Above the front doors of a guarded soldering cell we need a cross member. It runs between two 40 x 40 mm posts whose facing sides are 920 mm apart; measure x from the left one. Its middle line is 1,395 mm above the floor, and the doors reach up to 1,372.

It carries several things with M6 screws: a door catch on the inside, two screws 44 mm apart about x = 440; the lower edge of a 5 kg operator box on the outside, at x = 107 and 367; and a short 40 mm post on top at x = 440. Fitters shift all of these sideways to suit the doors. The catch holds with 80 N. An operator may lean on the box with 200 N; more than 1 mm of give would feel loose. 40 a year.

Everything fixed here has to slide sideways during fitting, on three different faces. Slotted aluminium profile allows that without a single drilled hole.

I take 40 x 40 mm, the posts' own section, so that inner and outer faces are flush with them and box and catch lie flat. Half its height below the middle line puts the underside at 1,375 mm, 3 mm above the doors.

The section's second moment is about 8.9 cm⁴. With 200 N at the middle of 920 mm it gives 200 x 920³ / (48 x 70,000 x 89,000) = 0.5 mm, half of what is allowed. The catch's 80 N moves it 0.2 mm.

It is sawn square to 920 mm and anodised. Brackets in the slots hold the ends, so the cut faces need no threads.

The part in CadQuery (millimetres):

```python
"""Front transom, drawn standing on its left end: z here is the brief's x, and the origin lies on the bar's middle line."""

import cadquery as cq

SLOT, LIP, CORE_HOLE, EDGE_BREAK = 8.2, 2.2, 6.8, 1.2
SLOT_ROOM = (20.0, 8.5, 10.0, 13.5)  # width, straight depth, floor width, depth
CAGE_BAR = 40
WIDTH = 1500
CAGE_X = (WIDTH - CAGE_BAR) / 2
CAGE_IN_X = CAGE_X - CAGE_BAR / 2
FRONT_POST_X = -230
VOID_IN, VOID_OUT = 12, 17.8

length = CAGE_IN_X - FRONT_POST_X - CAGE_BAR / 2

room, straight, floor, depth = SLOT_ROOM
half_slot = [(SLOT / 2, 0), (SLOT / 2, LIP), (room / 2, LIP), (room / 2, straight), (floor / 2, depth)]
slot = (
    cq.Workplane("XY", origin=(0, -CAGE_BAR / 2, 0))
    .polyline([(-u, v) for u, v in half_slot] + half_slot[::-1])
    .close()
    .extrude(length)
)

bar = (
    cq.Workplane("XY")
    .rect(CAGE_BAR, CAGE_BAR)
    .extrude(length)
    .edges("|Z")
    .chamfer(EDGE_BREAK)
)
for side in range(4):
    bar = bar.cut(slot.rotate((0, 0, 0), (0, 0, 1), 90 * side))

# Corner voids and core hole
voids = (
    cq.Workplane("XY")
    .rarray(VOID_IN + VOID_OUT, VOID_IN + VOID_OUT, 2, 2)
    .rect(VOID_OUT - VOID_IN, VOID_OUT - VOID_IN)
    .extrude(length)
)
core = cq.Workplane("XY").circle(CORE_HOLE / 2).extrude(length)

result = bar.cut(voids).cut(core)
```
